This leg is the frame of a two-handled pipe wrench, with the fixed jaw in front and a round handle behind. Sizes run back from the nose and up from the handle's axis.

- Tooth tips 13 mm back, square to the axis, down to 23 mm below it. They mesh with ten teeth: 2.5 mm pitch, 1.2 mm deep, flanks 65 and 45 degrees.
- The other leg's neck, 5.9 mm thick, passes up through this one and slides between 27 and 89 mm back. Its web follows, at least 12 mm up. Its 8.6 mm wide lug rides on top, 26 mm up.
- A channel, 11 mm inside, slides along below; its ears reach 8.7 mm up. Its collar, bore 11 mm, runs from 117 to 169 mm.
- A nut (bore 8.9 mm, thread 10.9 × 3 mm, right hand, 60 degrees) enters from the rear and works from 128 to 181 mm.
- A ring of 1.5 mm wire, 8.6 mm inside, sits at 181.65 mm.
- Jaw load 24 kN, 8 mm below the axis.
- 20,000 a year; length under 380 mm.

A load of 24 kN acting well below the head, and 20,000 pieces a year, call for a drop forging. I use 42CrMo4 tempered to 40 HRC, with a 52 HRC skin on teeth, throat, cheeks and ribs.

The neck needs a slot. At 6.5 mm it leaves 0.6 mm of play before paint, and a 21 mm head keeps 7.25 mm of cheek on each side, 6.95 mm at the shallow panels. The crank sweeps forward under the cheeks with a 13 mm radius, as two ribs. The tooth roots, in tension, are rounded 0.3 mm, and the last gap runs out into the throat with a 6 mm radius.

Behind, the thread is 10.5 mm over an 8.5 mm root: 24 kN / 56.7 mm² = 423 MPa. The plain handle is 7.5 mm, so that the nut passes over it. The ring's groove is 8.6 mm across and 1.85 mm wide. A centre hole in the handle's end supports the slim shank for turning. Its cone is 60 degrees, like the lathe centre, and 3.4 mm at the mouth; in a 90 degree cone the centre would bear only on the rim of the 1.6 mm hole.

The model, in FreeCAD:

```python
"""Hook leg."""

import FreeCAD as App
import Part
from FreeCAD import Vector
from math import copysign, radians, sin, tan

LENGTH = 320
OPENING = 40
DRAFT = 6
THREAD_STOCK = 1
TOOTH_STOCK = 2
JAW_X, JAW_TIP = 13, -23
TEETH, TOOTH_PITCH, TOOTH_DEPTH = 10, 2.5, 1.2
LEADING_FLANK, TRAILING_FLANK = 65, 45
JAW_TOP = JAW_TIP + TEETH * TOOTH_PITCH
GULLET_R = 0.3  # at the roots of the hook's teeth, which are in tension
RUN_OUT = [(JAW_X - TOOTH_DEPTH, 3.2, 6), (16, 7.4, 0), (22, 7.4, 0)]  # the hook's last gap sweeps out into the throat
PAD_TOP_W, PAD_TIP_W = 7, 4.5
PAD_T, PAD_TAPER = 15, 6  # thickness at the top, and slope of each ground side
CROWN_FROM, CROWN_ANGLE, CROWN_R = Vector(30, 0, 9), 45, 60
HEAD_T, HEAD_EDGE, HEAD_SLOPE = 21, 1.5, 11  # over the cheeks
CHEEK_LOW, CHEEK_TOP, FOOT_Z = 8.4, 26, 6.5  # the ears slide under the cheeks, the lug over them
HEAD = [(JAW_X + 0.5, JAW_TIP + 0.5, 2.8), (13, 11.5, 8), (27, CHEEK_LOW, 15), (93, CHEEK_LOW, 6),
        (96.5, FOOT_Z, 3), (110.5, FOOT_Z, 3), (99, CHEEK_TOP, 5), (36, CHEEK_TOP, 15), (24, 28, 20),
        (5.5, 22, 19), (-2, 2, 30), (7, JAW_TIP + 0.5, 3)]
PANEL_X0, PANEL_X1, PANEL_DEPTH = 45, 84, 0.3
CRANK_T, CRANK_EDGE = 9.8, 3  # slides inside the sleeve
CRANK_BLEND = 2  # into the cheeks; the crank's front sweeps forward under them, as a rib on each side of the slot
CRANK = [(74, 18, 3.5), (66, 11, 3.5), (85.5, 7.5, 13), (96.5, -CRANK_T / 2, 6), (118, -CRANK_T / 2, 4), (118, CRANK_T / 2, 4),
         (109, CRANK_T / 2, 3), (106.5, 14, 4)]
SLOT_W, SLOT_X0, SLOT_X1 = 6.5, 25, 92.5
SLOT_FLOOR, FLOOR_R = 11.5, 1  # where the slot runs out over the crank, clear of the squeezed lever leg
HANDLE_D, HANDLE_EDGE = 7.5, 1.2
CENTRE_D, CENTRE_MOUTH, CENTRE_DEPTH = 1.6, 3.4, 3  # centre hole in the handle's end
THREAD_D, ROOT_D, PITCH, THREAD_ANGLE = 10.5, 8.5, 3, 60
SHANK_X0, THREAD_X0, THREAD_X1 = 112, 125, 192
RELIEF_X, RELIEF_D = 120, 8.6  # no deeper than the thread's root
ROOT_FLAT = 1
THREAD_PLAY = 0.2
SHANK = [(THREAD_X1 + 5, HANDLE_D / 2), (THREAD_X1, HANDLE_D / 2), (THREAD_X1 - 1.5, THREAD_D / 2),
         (THREAD_X0 + 1.5, THREAD_D / 2), (THREAD_X0 - 0.5, RELIEF_D / 2), (RELIEF_X, RELIEF_D / 2),
         (RELIEF_X - 2, THREAD_D / 2), (SHANK_X0, THREAD_D / 2), (SHANK_X0 - 2, THREAD_D / 2 + 2)]  # (x, radius)
COLLAR_X1 = 129
NUT_L = 12
NUT_THREAD_D = THREAD_D + 2 * THREAD_PLAY
RING_SEAT_D, RING_SEAT_W = RELIEF_D, 1.85
RING_X = COLLAR_X1 + OPENING + NUT_L + 0.65  # the nut's chamfered mouth rides a little over the ring

ORIGIN = Vector(0, 0, 0)
X_AXIS, Y_AXIS = Vector(1, 0, 0), Vector(0, 1, 0)


def outline(corners, y=0, inset=0):
    """A closed outline with rounded corners, from (x, z, radius); counterclockwise if it is inset."""
    points = [Vector(x, y, z) for x, z, _ in corners]
    bends = []
    for i, (point, corner) in enumerate(zip(points, corners)):
        radius = corner[2]
        if not radius:
            bends.append([point])
            continue
        back = (points[i - 1] - point).normalize()
        ahead = (points[(i + 1) % len(points)] - point).normalize()
        half = back.getAngle(ahead) / 2
        reach = radius / tan(half)
        inward = (back + ahead).normalize()
        centre = point + inward * (radius / sin(half))
        # an inset shrinks the outer corners and widens the inner ones
        scale = 1 - copysign(inset, back.cross(ahead).y) / radius
        bend = [point + back * reach, centre - inward * radius, point + ahead * reach]
        bends.append([centre + (p - centre) * scale for p in bend])
    start = bends[0][-1]
    edges = []
    for bend in bends[1:] + bends[:1]:
        edges.append(Part.makeLine(start, bend[0]))
        if len(bend) == 3:
            edges.append(Part.Arc(*bend).toShape())
        start = bend[-1]
    return Part.Wire(edges)


def turned(profile):
    """A solid of revolution about the x axis, from (x, radius) points."""
    points = [Vector(x, radius, 0) for x, radius in profile]
    return Part.Face(Part.makePolygon(points + points[:1])).revolve(ORIGIN, X_AXIS, 360)


def crown(thickness, slope):
    """The room that the sloping side of a jaw stays within."""
    side, reach = -thickness / 2, 50
    room = outline([(2 * reach, side, 0), (2 * reach, reach, 0), (-reach, reach, 0),
                    (-reach, side + reach * tan(radians(slope)), 0), (0, side, CROWN_R)], -100)
    room = Part.Face(room).extrude(Vector(0, 200, 0))
    return room.rotated(ORIGIN, X_AXIS, -90).rotated(ORIGIN, Y_AXIS, -CROWN_ANGLE).translated(CROWN_FROM)


def drafted(corners, height):
    """A block that narrows from the parting towards -y."""
    top = outline(corners, -height, height * tan(radians(DRAFT)))
    return Part.makeLoft([outline(corners), top], True, True)


def forged(corners, thickness, edge, slope=0):
    """One level of a forging: drafted from the parting, with rounded edges."""
    level = drafted(corners, thickness / 2 + (1 if slope else 0))
    if slope:
        level = level.common(crown(thickness, slope))
    rims = []
    for face in level.Faces:
        u, v = face.Surface.parameter(face.CenterOfMass)
        if face.normalAt(u, v).y < -0.8:
            rims += face.Edges
    rims = [e for e in rims if sum(e.isSame(other) for other in rims) == 1]
    level = level.makeFillet(edge, rims)
    return level.fuse(level.mirror(ORIGIN, Y_AXIS))


def jaw_pad():
    """The ground flats beside the teeth."""
    face = JAW_X + TOOTH_STOCK
    pad = drafted([(JAW_X - PAD_TOP_W, JAW_TOP, 4), (JAW_X - PAD_TIP_W, JAW_TIP, 2),
                   (face, JAW_TIP, 1), (face, JAW_TOP, 1)], PAD_T / 2 + 1)
    ground = Part.makeBox(100, 10, 100, Vector(-50, -10, -50))
    ground = ground.rotated(ORIGIN, X_AXIS, PAD_TAPER).translated(Vector(0, -PAD_T / 2, JAW_TOP))
    pad = pad.cut(ground)
    return pad.fuse(pad.mirror(ORIGIN, Y_AXIS))


def tooth_gaps():
    """What the broach takes off the jaw, as an outline. The hook's teeth lean to the throat."""
    steep, gentle = (TOOTH_DEPTH / tan(radians(a)) for a in (LEADING_FLANK, TRAILING_FLANK))
    land = (TOOTH_PITCH - steep - gentle) / 2
    root = JAW_X - TOOTH_DEPTH
    tooth = [(JAW_X, land, 0), (root, land + steep, GULLET_R), (root, 2 * land + steep, GULLET_R), (JAW_X, TOOTH_PITCH, 0)]
    zigzag = [(x, JAW_TIP + k * TOOTH_PITCH + z, r) for k in range(TEETH) for x, z, r in tooth]
    free, low = JAW_X + 9, JAW_TIP - 1
    return [(free, low, 0), (JAW_X, low, 0), *zigzag[:-2], *RUN_OUT]


def thread_groove(floor_d, flat, depth, turns):
    """A thread's groove about the x axis."""
    r, mouth = floor_d / 2, flat + 2 * depth * tan(radians(THREAD_ANGLE / 2))
    profile = [(r, -flat / 2), (r + depth, -mouth / 2), (r + depth, mouth / 2), (r, flat / 2)]
    helices = [Part.makeHelix(PITCH, PITCH, radius).translated(Vector(0, 0, z)).Edges[0] for radius, z in profile]
    sides = [Part.makeRuledSurface(helices[i - 1], helices[i]) for i in range(len(helices))]
    end = Part.Face(Part.makePolygon([Vector(radius, 0, z) for radius, z in profile + profile[:1]]))
    faces = [side.translated(Vector(0, 0, k * PITCH)) for k in range(turns) for side in sides]
    faces += [end, end.translated(Vector(0, 0, turns * PITCH))]
    groove = Part.Solid(Part.Shell(faces))
    return groove.rotated(ORIGIN, Y_AXIS, 90)


# forging
head = forged(HEAD, HEAD_T, HEAD_EDGE, HEAD_SLOPE).fuse(jaw_pad())
crank = forged(CRANK, CRANK_T, CRANK_EDGE)
leg = head.fuse(crank)

# the edges where the crank meets the cheeks
skins = [head.Shells[0], crank.Shells[0]]
seam = []
for e in leg.Edges:
    middle = e.discretize(3)[1]
    if middle.z < CHEEK_LOW + 1:
        point = Part.Vertex(middle)
        if all(point.distToShape(skin)[0] < 0.001 for skin in skins):
            seam.append(e)
leg = leg.makeFillet(CRANK_BLEND, seam)

blank_r = THREAD_D / 2 + THREAD_STOCK
handle = turned([(SHANK_X0 - 3, 0), (SHANK_X0 - 3, HANDLE_D / 2), (SHANK_X0 + 3, blank_r), (THREAD_X1, blank_r),
                 (THREAD_X1 + 4, HANDLE_D / 2), (LENGTH, HANDLE_D / 2), (LENGTH, 0)])
handle = handle.makeFillet(HANDLE_EDGE, [e for e in handle.Edges if e.BoundBox.XMin > LENGTH - 0.1])
leg = leg.fuse(handle)

# a shallow panel in each cheek
run = PANEL_DEPTH / tan(radians(30))
panel = Part.Face(Part.makePolygon([
    Vector(PANEL_X0, -HEAD_T / 2, 0),
    Vector(PANEL_X1, -HEAD_T / 2, 0),
    Vector(PANEL_X1 - run, PANEL_DEPTH - HEAD_T / 2, 0),
    Vector(PANEL_X0 + run, PANEL_DEPTH - HEAD_T / 2, 0),
    Vector(PANEL_X0, -HEAD_T / 2, 0),
])).extrude(Vector(0, 0, CHEEK_TOP))
leg = leg.cut(panel).cut(panel.mirror(ORIGIN, Y_AXIS))

leg = leg.cut(turned([*SHANK, (SHANK[0][0], SHANK[-1][1])]))

# teeth
leg = leg.cut(Part.Face(outline(tooth_gaps(), -HEAD_T)).extrude(Vector(0, 2 * HEAD_T, 0)))

# slot for the lever leg
slot_r = SLOT_W / 2
x0, x1 = SLOT_X0 + slot_r, SLOT_X1 - slot_r
slot = Part.Wire([
    Part.makeLine(Vector(x0, -slot_r, 0), Vector(x1, -slot_r, 0)),
    Part.Arc(Vector(x1, -slot_r, 0), Vector(SLOT_X1, 0, 0), Vector(x1, slot_r, 0)).toShape(),
    Part.makeLine(Vector(x1, slot_r, 0), Vector(x0, slot_r, 0)),
    Part.Arc(Vector(x0, slot_r, 0), Vector(SLOT_X0, 0, 0), Vector(x0, -slot_r, 0)).toShape(),
])
leg = leg.cut(Part.Face(slot).extrude(Vector(0, 0, 2 * CHEEK_TOP)))
run_out = Part.makeBox(SHANK_X0 - SLOT_X1 + SLOT_W, SLOT_W, CHEEK_TOP, Vector(SLOT_X1 - SLOT_W, -SLOT_W / 2, SLOT_FLOOR))
run_out = run_out.makeFillet(FLOOR_R, [e for e in run_out.Edges if e.BoundBox.XLength > SLOT_W])
leg = leg.cut(run_out).removeSplitter()

turns = (THREAD_X1 - THREAD_X0) // PITCH + 2
groove = thread_groove(ROOT_D, ROOT_FLAT, (NUT_THREAD_D - ROOT_D) / 2, turns)
leg = leg.cut(groove.translated(Vector(THREAD_X0 - PITCH, 0, 0)))

# seat of the stop ring
leg = leg.cut(turned([(RING_X - RING_SEAT_W / 2, RING_SEAT_D / 2), (RING_X + RING_SEAT_W / 2, RING_SEAT_D / 2),
                      (RING_X + RING_SEAT_W / 2, THREAD_D), (RING_X - RING_SEAT_W / 2, THREAD_D)]))

end = Vector(LENGTH, 0, 0)
leg = leg.cut(Part.makeCylinder(CENTRE_D / 2, CENTRE_DEPTH, end, -X_AXIS))
leg = leg.cut(Part.makeCone(CENTRE_MOUTH / 2, 0, CENTRE_MOUTH / 2 / tan(radians(30)), end, -X_AXIS))

result = leg
Part.show(result)
```
